We need a hand-operated clamp that fixes a slider's foot plate to its end block, without tools and with cold fingers. Each slider has two, so 2,000 a year.

Measured along the screw axis from the joint face, the foot plate is 5 mm thick, with a 6.6 mm hole. Behind the face, the end block has an M6 thread 9 mm deep. The foot plate thickens to 8 mm, but only beyond 49 mm from the axis. The nearest obstacle is the corner of a gear case, 24 mm from the axis. Nothing limits the part outward.

The feet push up with 65 N, 12 mm outside the joint face, and try to peel the plate off. Clamp with at least 500 N. It is used outdoors in dry weather.

At 500 N an M6 screw needs about 0.2 x 500 x 0.006 = 0.6 N m. On a 40 mm wheel that is 15 N at each side of the rim, easy for two fingers. The same diameter leaves 4 mm to the gear case.

The wheel is turned from 6061 bar and its rim knurled. A round part with one threaded hole needs no other process. The hub is turned in a second chucking.

A 14 mm hub, 2 mm high, bears on the plate around its 6.6 mm hole and keeps the rim from rubbing. Its face has about 120 mm², so 500 N presses with 4 MPa. The rim is 6 mm thick, with 0.6 mm chamfers for the hand.

A dish 26 mm wide and 2 mm deep leaves 6 mm of M6 thread for a bonded stud, whose end can stay below the rim.

The model, in FreeCAD:

```python
"""Handwheel. z = 0 is the hub's face on the foot plate, 5 mm outside the joint face, and z points outward. The rim is drawn without its knurl."""

import FreeCAD as App
import Part
from FreeCAD import Vector

WHEEL_D, WHEEL_T, WHEEL_HUB_D, WHEEL_HUB_T, DISH_D, DISH_DEPTH, WHEEL_EDGE = 40, 8, 14, 2, 26, 2, 0.6


def disc_outline(d, z0, z1, edge):
    """The rim of a turned disc with both edges chamfered."""
    return [(d / 2 - edge, z0), (d / 2, z0 + edge), (d / 2, z1 - edge), (d / 2 - edge, z1)]


def handwheel_outline():
    return [(3, 0), (WHEEL_HUB_D / 2, 0), (WHEEL_HUB_D / 2, WHEEL_HUB_T), *disc_outline(WHEEL_D, WHEEL_HUB_T, WHEEL_T, WHEEL_EDGE),
            (DISH_D / 2 + WHEEL_EDGE, WHEEL_T), (DISH_D / 2, WHEEL_T - WHEEL_EDGE), (DISH_D / 2, WHEEL_T - DISH_DEPTH), (3, WHEEL_T - DISH_DEPTH)]


points = [Vector(r, 0, z) for r, z in handwheel_outline()]

profile = Part.Face(Part.makePolygon(points + points[:1]))
result = profile.revolve(Vector(0, 0, 0), Vector(0, 0, 1), 360)

Part.show(result)
```
